Where a trolley's shelves are bolted to its legs, the outside of each joint needs a tidy white cover that hands and cloths can pass over. Take the upright leg's axis as the datum.

The leg is 25 mm in diameter. An M5 bolt crosses it at right angles. Its metal sleeve has a 12 mm head that stands on the leg's outside and ends 18 mm from the axis. A 15 mm washer under the bolt's head lies on that sleeve and should also keep the cover on. The bolt is tightened to 4 N m, and all its clamp goes through the sleeve.

Other pieces take the leg's inner side, from the plane through its axis. The shelf's flange beside the joint is 30 mm high with the bolt at mid height; stay within it. Loads are knocks only. Disinfectant is used daily. We need 640 a year, with no money for a mould.

At 640 a year without a mould, I print it in white PA12 powder, which needs no supports and stands knocks. As printed, its surface is rough and porous and would hold dirt in spite of the daily wiping, so I have the caps vapour-smoothed, which seals them.

The shape is half a collar: 25 mm bore, 32 mm outside, so 3.5 mm of wall, and 28 mm high to stay inside the flange's 30 mm. It stops 0.3 mm short of the leg's centre plane, so it seats on the leg before it can touch what lies behind. Left square, the collar's outer edges would catch a cloth where they stand 3.5 mm off the leg, so they are all rounded to 1 mm.

A conical boss rises to 18 mm from the axis, level with the sleeve's head, and narrows to the washer's 15 mm. Its hole is 12.4 mm, which leaves 0.2 mm round the head. The washer overlaps the boss by 1.3 mm all round, enough to keep the cap on while the sleeve takes the clamp.

The part in build123d (millimetres):

```python
"""Leg cap. The outer half of a leg's collar, with the boss for the bolt's head toward +x."""

from build123d import *

WASHER_D = 15
TUBE_D = 25
SLEEVE_HEAD = 12
SADDLE_H, SADDLE_W, SADDLE_GAP, CAP_BOSS = 28, 32, 0.3, 18
COLLAR_PLAY = 0.4
COLLAR_R = 1  # on the collar's outer edges, which hands and cloths pass over
UP = (Align.CENTER, Align.CENTER, Align.MIN)


def at(origin, z=(0, 0, 1), x=None):
    """A place with its z axis and, where it matters, its x axis."""
    return Location(Plane(origin=origin, z_dir=z, x_dir=x))


SLEEVE_TOP = CAP_BOSS - TUBE_D / 2

with BuildPart() as cap:  # printed in PA12, then vapour-smoothed
    Cylinder(SADDLE_W / 2, SADDLE_H, rotation=(0, 0, 180))  # its seam lies in the half that is cut off
    split(bisect_by=Plane.YZ.offset(SADDLE_GAP))
    fillet(cap.edges(), COLLAR_R)  # before the bore, whose own edges stay square on the leg
    with Locations(at((TUBE_D / 2, 0, 0), (1, 0, 0))):
        Cone(9.5, WASHER_D / 2, SLEEVE_TOP, align=UP)
        Hole((SLEEVE_HEAD + COLLAR_PLAY) / 2)
    Hole(TUBE_D / 2)

result = cap.part
```
